On the knurled 1 mm shaft of a small toy motor, which stands 3.85 mm out of the motor's face, this pinion drives the first wheel of a gear train at a reduction of 3.33. The wheel is nylon, with 30 teeth of module 0.4, 20° pressure angle and a profile shift of −0.3; it turns 7.8 mm away, with its teeth 1.6 to 3.4 mm from the motor's face, and two screw heads stand 2.9 mm from the shaft's axis. It runs both ways at up to 12,000 rpm in a greased, closed case, with 0.2 mN·m at most, and 100,000 are fitted a year.

A reduction of 3.33 from 30 teeth means nine, and so few teeth are weak at the root. A profile shift of +0.3 thickens them, matches the wheel's −0.3 and keeps the 7.8 mm centres. The tips are cut slightly short so that they keep a land. At 4.56 mm across, the pinion passes the screw heads with 0.6 mm to spare.

Acetal runs well against nylon, and injection moulding gives teeth and bore in one step. The bore is 0.97 mm, 0.03 mm tight on the knurl, and takes 2.25 mm of shaft. Between bore and tooth root 0.9 mm of wall remains.

The outer end is closed, 0.9 mm thick. The plastic can then enter on the axis and spread evenly, so no weld line weakens the ring that the shaft stretches. The closed end also stops the pinion at the right depth.

The model, in build123d:

```python
"""Motor pinion. Its far end is closed, so that it is gated on the axis and has no weld line.
Z runs along the shaft, away from the motor, whose face lies at z = 6 (CASE_W)."""

from math import acos, cos, degrees, pi, radians, sin, tan
from build123d import *

MODULE, PRESSURE_ANGLE, SHIFT, BACKLASH = 0.4, 20, 0.3, 0.06
STAGES = ((9, 30), (10, 32), (10, 36))  # teeth of pinion and wheel, from the motor on
FACE_W = ((7.6, 9.4), (9.8, 11.6), (12, 14.2))  # where the three wheels lie
PINION_GRIP = 0.03
CASE_W = 6
MOTOR_SHAFT_D = 1
MOTOR_SHAFT_LONG = 3.85


def polar(r, angle):
    return r * cos(radians(angle)), r * sin(radians(angle))


def turned(*points):
    """A solid of revolution about Z through (r, z); a pair of points in place of one is an arc through the first to the second."""
    with BuildPart() as solid:
        with BuildSketch(Plane.XZ):
            with BuildLine():
                last = points[0]
                for p in (*points[1:], points[0]):
                    if isinstance(p[0], tuple):
                        ThreePointArc(last, *p)
                        last = p[1]
                    elif p != last:
                        Line(last, p)
                        last = p
            make_face()
        revolve(axis=Axis.Z)
    return solid.part


def tip_radius(teeth, shift):
    return MODULE * (teeth / 2 + shift + (0.9 if shift > 0 else 1))  # pinions are topped, to keep a land on their teeth


def gear_outline(teeth, shift):
    """Involute teeth, the first on +X."""
    pitch, angle = MODULE * teeth / 2, radians(PRESSURE_ANGLE)
    base, root, tip = pitch * cos(angle), pitch - MODULE * (1.25 - shift), tip_radius(teeth, shift)
    thick = MODULE * (pi / 2 + 2 * shift * tan(angle)) - BACKLASH / 2

    def flank(r, tooth, side):
        a = acos(min(base / r, 1))
        return polar(r, 360 * tooth / teeth + side * degrees(thick / (2 * pitch) + tan(angle) - angle - tan(a) + a))

    start = max(base, root)
    with BuildLine() as tooth:
        for side in (-1, 1):
            ThreePointArc(*(flank(r, 0, side) for r in (start, (start + tip) / 2, tip)))
            if start > root:
                Line(flank(root, 0, side), flank(start, 0, side))
        Line(flank(tip, 0, -1), flank(tip, 0, 1))
        Line(flank(root, 0, 1), flank(root, 1, -1))
    return Face(Wire([Rot(0, 0, 360 * k / teeth) * edge for k in range(teeth) for edge in tooth.edges()]))


def toothed(teeth, shift, z0, z1):
    with BuildPart() as gear:
        extrude(Pos(0, 0, z0) * gear_outline(teeth, shift), amount=z1 - z0, dir=(0, 0, 1))
    return gear.part


def bore(d, z0, z1, lead=0.2):
    """A bore with a lead-in at z0."""
    way = 1 if z1 > z0 else -1
    return turned((0, z0), (d / 2 + lead, z0), (d / 2, z0 + way * lead), (d / 2, z1), (0, z1))


z0, floor = FACE_W[0][0], CASE_W + MOTOR_SHAFT_LONG
with BuildPart() as pinion:
    add(toothed(STAGES[0][0], SHIFT, z0, floor + 0.9))
    add(bore(MOTOR_SHAFT_D - PINION_GRIP, z0, floor), mode=Mode.SUBTRACT)

result = pinion.part
```
